We need the lower deck of a small four-rotor camera aircraft, 2,000 a year. Datum: the centre line, with y running rearward; all sizes in mm.

- Eight M3 pillars stand on it at (±17.3, -118.7), (±26.3, -47), (±24, 14.7) and (±15.3, 74.5).
- Four M3 screws of the board stack pass through on a 30.5 square centred at y = -15.5.
- A video transmitter sits at y = 48.5, on M2 screws 20 apart or M3 screws 30.5 apart. It and the stack need air from below.
- Four motor arms lie against the underside. Their M3 screws come up at (±25, -36) and (±25, 5). The fitter has one hand on the arm, so nothing loose may be needed on top.

At full thrust an arm pushes up with about 270 N beside its pillar, at (±26.3, -47) or (±24, 14.7). Live wiring lies on the deck.

Everything here is a hole position in one plane, so this is a flat plate, routed from 3 mm phenolic laminate. The material insulates under the wiring.

The arm screws need captive threads. Their holes are 4.2 mm, for press nuts with a 4.7 mm knurl that bites into the laminate. The edge there has a 5 mm radius, leaving 2.9 mm of material round each hole. The other M3 holes are 3.2 mm.

The 270 N acts beside a pillar, so it reaches that pillar's screw by a short path. The outline follows the same logic: 4.5 mm lugs round the pillars, joined by hollow curves that drop unused width.

Two 12 x 16 mm windows give air to the stack and the transmitter. Two smaller windows lie further forward, and there is a 4.2 mm eye on each side at y = -15.5.

CAD program (CadQuery, mm):

```python
"""Main plate."""

import math
import cadquery as cq

PLATE_T = 3
M3_CLEAR = 3.2
M2_CLEAR = 2.2
PRESS_NUT_HOLE = 4.2
NOSE_POST, FRONT_POST, REAR_POST, TAIL_POST = (17.3, -118.7), (26.3, -47), (24, 14.7), (15.3, 74.5)
STACK_Y, STACK_PITCH = -15.5, 30.5  # standard 30.5 x 30.5 board stack
ARM_NUT_X, ARM_NUT_REACH = 25, 20.5
FRONT_NUT, REAR_NUT = (ARM_NUT_X, STACK_Y - ARM_NUT_REACH), (ARM_NUT_X, STACK_Y + ARM_NUT_REACH)
FRONT_STACK, REAR_STACK = (STACK_PITCH / 2, STACK_Y - STACK_PITCH / 2), (STACK_PITCH / 2, STACK_Y + STACK_PITCH / 2)
VTX_Y, VTX_PITCH = 48.5, 20  # standard 20 x 20 transmitter mount
VTX_LUGS = [(STACK_PITCH / 2, VTX_Y + way * STACK_PITCH / 2) for way in (-1, 1)]
SIDE_EYE, SIDE_EYE_D = (26, STACK_Y), 4.2
LUG_R = 4.5


def belt(*circles):
    """A closed wire of arcs and their common tangents: (x, y, radius) anticlockwise, the radius negative where the edge is hollow."""
    runs = []
    for (x0, y0, r0), (x1, y1, r1) in zip(circles, circles[1:] + circles[:1]):
        heading = math.atan2(y1 - y0, x1 - x0) + math.asin((r0 - r1) / math.hypot(x1 - x0, y1 - y0))
        out_x, out_y = math.sin(heading), -math.cos(heading)
        runs.append(((x0 + out_x * r0, y0 + out_y * r0), (x1 + out_x * r1, y1 + out_y * r1)))
    wire = cq.Workplane("XY").moveTo(*runs[0][0])
    for (_, end), (onward, _) in zip(runs, runs[1:] + runs[:1]):
        wire = wire.lineTo(*end).tangentArcPoint(onward, relative=False)
    return wire.close()


def mirrored(*half):
    """The outline whose right half, from nose to tail, is given."""
    return belt(*half, *[(-x, y, r) for x, y, r in reversed(half) if x])


def both_sides(*points):
    return [(side * x, y) for x, y in points for side in (-1, 1)]


outline = mirrored((0, -119, 6), (9.7, -120.8, -3.2), (*NOSE_POST, LUG_R), (24.5, -99, -10), (22.5, -60.5, -8),
                   (*FRONT_POST, LUG_R), (*FRONT_NUT, 5), (23.5, -24, -3), (*SIDE_EYE, LUG_R), (23.5, -7, -3), (*REAR_NUT, 5),
                   (*REAR_POST, LUG_R), (19, 24.5, -4.5), (*VTX_LUGS[0], 3), (17, 39.5, -2.5), (17, 57.5, -2.5), (*VTX_LUGS[1], 3),
                   (17.5, 68.4, -1.5), (*TAIL_POST, LUG_R), (7.5, 77.5, -3))

slots = (
    cq.Workplane("XY")
    .pushPoints([(0, -76.5), (0, -65)])
    .rect(10, 7)
    .extrude(PLATE_T)
    .edges("|Z")
    .fillet(1.5)
)
# air for the transmitter and the stack
vents = (
    cq.Workplane("XY")
    .pushPoints([(0, VTX_Y), (0, STACK_Y)])
    .rect(12, 16)
    .extrude(PLATE_T)
    .edges("|Z")
    .fillet(3)
)

result = (
    outline.extrude(PLATE_T)
    .cut(slots)
    .cut(vents)
    .faces(">Z")
    .workplane(origin=(0, 0, PLATE_T))
    .pushPoints(both_sides(NOSE_POST, FRONT_POST, REAR_POST, TAIL_POST, FRONT_STACK, REAR_STACK, *VTX_LUGS))
    .hole(M3_CLEAR)
    .pushPoints(both_sides(FRONT_NUT, REAR_NUT))
    .hole(PRESS_NUT_HOLE)
    .pushPoints(both_sides(SIDE_EYE))
    .hole(SIDE_EYE_D)
    .pushPoints([(x, VTX_Y + y) for x, y in both_sides((VTX_PITCH / 2, -VTX_PITCH / 2), (VTX_PITCH / 2, VTX_PITCH / 2))])
    .hole(M2_CLEAR)
)
```
